- A pair of these holds the 50 mm pin to which a long hydraulic cylinder's rod is fixed, inside a welded box-section boom. They are needed 24 times a year.
- Datum: the boom's middle plane. The side plates, 8 thick, have their outer faces 160 from it, and an 80.4 hole for each boss.
- The rod's eye is 72 wide and sits in the middle. It must not wander sideways.
- Load, shared by the two: 95 kN along the boom as it goes out, and 31 kN the other way as it comes in.
- The pin is 330 long, of 42CrMo4, with a groove 44 across in its middle for the set screw that keeps it in the eye. It goes in from one side, through both bosses and the eye, so their bores must line up.
- The pin doesn't turn in service. The boom is painted; no lubrication.

The side plates are thin and far from the eye, so the pin needs support close beside it. Each boss is a thick sleeve, 128.5 long, welded into its side plate and reaching inward to the eye. It stops 0.5 short of the eye's face, which guides the eye sideways without pinching it. Outside, it stands 5 proud of the plate and leaves a ledge for the weld.

It is turned from S355, which welds to the boom without special care. At 80 across and 50 in the finished bore it has a 15 mm wall. If the pin gave no help at all, 47.5 kN at the inner end, 115 from the plate, would bend the sleeve with 5.5 kNm, or 129 MPa. The 8 mm plate can't hold the sleeve against that, though: round an 80 mm boss it yields at about 1 kNm. The pin must therefore be able to carry the whole moment from boss to boss. At the eye's faces, 120 from the middle of each plate, that is 5.7 kNm. In the middle of the eye, with the load spread over its width, it is 6.6 kNm, or 780 MPa in the pin's groove, and 42CrMo4 of this size yields at 650. Before the joint is made, the pin must be changed to 34CrNiMo6, quenched and tempered to yield at 800, and must lose its groove: at its full 50 it sees 535 MPa. A washer wider than the bore, bolted to each end of the pin, then keeps it in place instead of the set screw. The model has only the boss; the new pin and its washers aren't in it yet.

Welding pulls the two out of line. They are therefore bored together afterwards, in one pass. A bore turned to its full 50 would leave nothing to cut, so each boss is turned with a bore of 46, tacked in on a bar through both, and opened to 50 once it is welded. The outer edges have chamfers of 1 mm. Those of the bore, which lead the pin in, are turned to 52 across, 3 mm deep, so that 1 mm of them outlasts the boring.

CAD program (CadQuery, mm):

```python
"""Anchor boss."""

import cadquery as cq

ANCHOR_PIN = 50
OUTER = dict(start=-20, end=8370, y=160, z=210, flange=10, web=8)
ANCHOR_HALF = 36


def turned(*profile):
    """Revolves a profile of (diameter, z) corners about z."""
    return (
        cq.Workplane("XZ")
        .polyline([(d / 2, z) for d, z in profile])
        .close()
        .revolve(360, (0, 0, 0), (0, 1, 0))
    )


inside = ANCHOR_PIN - 4  # both bosses are bored out to the pin's size together, once they are welded in
outside = 80
z0 = ANCHOR_HALF + 0.5
z1 = OUTER["y"] + 5
edge = 1
mouth = ANCHOR_PIN + 2 * edge  # so wide, the bore's chamfers outlast the boring
lead = (mouth - inside) / 2

ring = turned((inside, z0 + lead), (mouth, z0), (outside - 2 * edge, z0), (outside, z0 + edge),
              (outside, z1 - edge), (outside - 2 * edge, z1), (mouth, z1), (inside, z1 - lead))

result = ring
```
